Close the terminal box of a servo motor against coolant, to IP65. Heights are from the box's underside; x runs rearwards from its middle, y across.
- The box is 92 mm square. Its rim is 48 mm high at x = -39 and falls at 20 degrees to 17 mm at x = 46.
- M4 threads at x -36, y 41 and x 41, y -41, each in a round seat 7.5 mm wide and 1.5 mm deep.
- A soft foam seal, 2 mm thick, wants squeezing to 1.3 mm.
- Terminal studs at x = 30 reach a height of 40 mm and carry up to 330 V.
- An earth lead with an M4 ring lug must be fixed to the inside.

The lid may rise to 75 mm. It gets knocked and is opened by hand on site. 2,000 a year.

A hood with thin walls, rounded edges and few machined places suits pressure die casting, in A380. Its top is at 54 mm and the roof's inside at 50 mm, 10 mm above the live studs. The side walls are about 3 mm.

A flange 2.6 mm thick follows the sloping rim. Under each screw a stop, 6.8 mm across, stands in the box's seat. The two stops locate the lid and hold its flange 1.3 mm off the rim, so the foam gets its squeeze however hard the screws are turned. The hood is notched at both screws, and their seats lie low enough for 12 mm screws.

A boss under the roof takes the earth screw. Its blind hole ends at 52.6 mm, so the roof is 4 mm thick; at 2.5 mm over the same room the drill would break through and let coolant in. Draft on hood and room lets the casting leave the die.

The model, in CadQuery:

```python
"""Box lid."""

from math import cos, radians, tan
import cadquery as cq

DIE_DRAFT = 2
BOX = 92
BOX_H = 48
BOX_LAND = 7
BOX_SLOPE = 20
BOX_DRAFT = 1
BOX_R = 1.5
LID_FRONT, LID_TOP, LID_FLANGE_T, HOOD_W, HOOD_R, NOTCH, LID_SEAT_D = -41, 54, 2.6, 88, 2, 6, 9
NOTCH_R, LID_BLEND, LID_EDGE = 5.5, 1.2, 0.7
LID_SCREWS = [(-36, 41, 51.5), (41, -41, 24)]  # x, y, height of the seat
LID_WALL = 2.5
LID_ROOF = 4
LID_GAP = 1.3
STOP_D = 6.8
STOP_SINK = 1.5
LID_EARTH = (-8, 0, 41)
M4_BLIND = (4, 3.3, 9, 11)
CLEAR_M4 = 4.5


def slope(angle):
    return tan(radians(angle))


def rim_z(x):
    """Height of the box's sloping rim."""
    return BOX_H - (x + BOX / 2 - BOX_LAND) * slope(BOX_SLOPE)


def rim_plane(lift=0):
    normal = cq.Vector(slope(BOX_SLOPE), 0, 1).normalized()
    origin = cq.Vector(BOX_LAND - BOX / 2, 0, BOX_H) + normal * lift
    return cq.Plane(origin, cq.Vector(1, 0, -slope(BOX_SLOPE)), normal)


STOPS = [(x, y, rim_z(x) - STOP_SINK) for x, y, _ in LID_SCREWS]


def half_section(points):
    """A profile to revolve about z, from (diameter, z) points."""
    return cq.Workplane("XZ").polyline([(d / 2, z) for d, z in points]).close()


def blind_thread(thread, drill, thread_l, drill_l):
    """What a drill and a tap take out above z = 0."""
    return half_section([(0, 0), (thread, 0), (thread, thread_l), (drill, thread_l), (drill, drill_l),
                         (0, drill_l + drill / 2 * slope(20))]).revolve(360, (0, 0), (0, 1))


def opening(z, front, side, rear, boss, corner):
    """A rectangle from x = front to rear and y = -side to side, less the two corners that hold the lid's screws."""
    (x0, y0, _), (x1, y1, _) = LID_SCREWS
    return (
        cq.Workplane("XY", origin=(0, 0, z))
        .moveTo(front, -side)
        .lineTo(x1 - boss, -side)
        .lineTo(x1 - boss, y1 + boss - corner)
        .tangentArcPoint((corner, corner))
        .lineTo(rear, y1 + boss)
        .lineTo(rear, side)
        .lineTo(x0 + boss, side)
        .lineTo(x0 + boss, y0 - boss + corner)
        .tangentArcPoint((-corner, -corner))
        .lineTo(front, y0 - boss)
        .close()
    )


def lid_room():
    """The room under the lid's hood, with the boss for its earth screw."""
    side = HOOD_W / 2 - LID_WALL - 0.7
    notch = NOTCH + LID_WALL + 1.3
    grow = BOX_H * slope(DIE_DRAFT)  # the room is wider at its foot by the draft
    room = (
        opening(LID_TOP - LID_ROOF - BOX_H, LID_FRONT + 6 - grow, side - 0.7 + grow,
                BOX / 2 - LID_WALL - 2.2 + grow, notch - grow, notch / 2 - grow)
        .extrude(BOX_H, taper=DIE_DRAFT)
        .edges("not <Z")
        .fillet(1)
    )
    boss_l = LID_TOP - LID_ROOF - LID_EARTH[2]
    boss = (
        half_section([(0, 0), (LID_SEAT_D, 0), (LID_SEAT_D + 1, boss_l), (LID_SEAT_D + 4, boss_l),
                      (LID_SEAT_D + 4, boss_l + 1), (0, boss_l + 1)])
        .revolve(360, (0, 0), (0, 1))
        .edges(cq.selectors.RadiusNthSelector(1))
        .fillet(1)
    )
    return room.cut(boss.translate(LID_EARTH))


def lid_outside():
    """Flange, two screw seats and hood, down to the sloping joint and its stops."""
    base = rim_z(BOX / 2)
    hood = (
        opening(base, LID_FRONT + 0.2, HOOD_W / 2, BOX / 2 - 0.3, NOTCH, NOTCH_R)
        .extrude(LID_TOP - base, taper=BOX_DRAFT)
        .edges("not <Z")
        .fillet(HOOD_R)
    )

    sections = []
    for lift, inset in ((LID_GAP, 0), (LID_GAP + LID_FLANGE_T, LID_FLANGE_T * slope(BOX_DRAFT))):
        middle = along_rim((LID_FRONT + BOX / 2) / 2) - lift * slope(BOX_SLOPE)
        sections.append(
            cq.Sketch()
            .rect(along_rim(BOX / 2) - along_rim(LID_FRONT) - 2 * inset, BOX - 2 * inset)
            .vertices()
            .fillet(BOX_R)
            .moved(cq.Location(cq.Vector(middle, 0, lift)))
        )
    lid = (
        cq.Workplane(rim_plane())
        .placeSketch(*sections)
        .loft()
        .faces(cq.selectors.DirectionMinMaxSelector(rim_plane().zDir, True))
        .edges()
        .fillet(LID_EDGE)
    )

    for x, y, z in LID_SCREWS:
        lid = lid.cut(cq.Workplane("XY", origin=(x, y, z)).circle(LID_SEAT_D / 2).extrude(NOTCH))
    for x, y, z in LID_SCREWS:
        seat = cq.Solid.makeCone(LID_SEAT_D / 2 + 0.3, LID_SEAT_D / 2, NOTCH, cq.Vector(x, y, z - NOTCH))
        lid = lid.union(cq.Workplane(obj=seat))
    lid = lid.union(hood)
    lid = lid.cut(cq.Workplane(rim_plane(LID_GAP)).rect(3 * BOX, 3 * BOX).extrude(-BOX))

    ledge = rim_plane(LID_GAP + LID_FLANGE_T)
    lid = (
        lid.edges()
        .filter(lambda e: e.Length() > HOOD_W / 2 and abs(ledge.toLocalCoords(e.Center()).z) < 0.01
                and HOOD_W / 2 - 1 < abs(e.Center().y) < HOOD_W / 2)
        .fillet(LID_BLEND)
    )
    # stops, which locate the lid and set the gasket's squeeze
    for stop in STOPS:
        cone = cq.Solid.makeCone(STOP_D / 2, STOP_D / 2 + 0.25, 3 * STOP_SINK + 0.5, cq.Vector(*stop))
        lid = lid.union(cq.Workplane(obj=cone))
    return lid


def along_rim(x):
    """How far down the slope a point of the box's rim lies, measured from x = -39."""
    return (x + BOX / 2 - BOX_LAND) / cos(radians(BOX_SLOPE))


screw_holes = (
    cq.Workplane("XY")
    .pushPoints([(x, y) for x, y, _ in LID_SCREWS])
    .circle(CLEAR_M4 / 2)
    .extrude(LID_TOP + 1)
)

result = (
    lid_outside()
    .cut(lid_room())
    .cut(screw_holes)
    .cut(blind_thread(*M4_BLIND).translate(LID_EARTH))
)
```
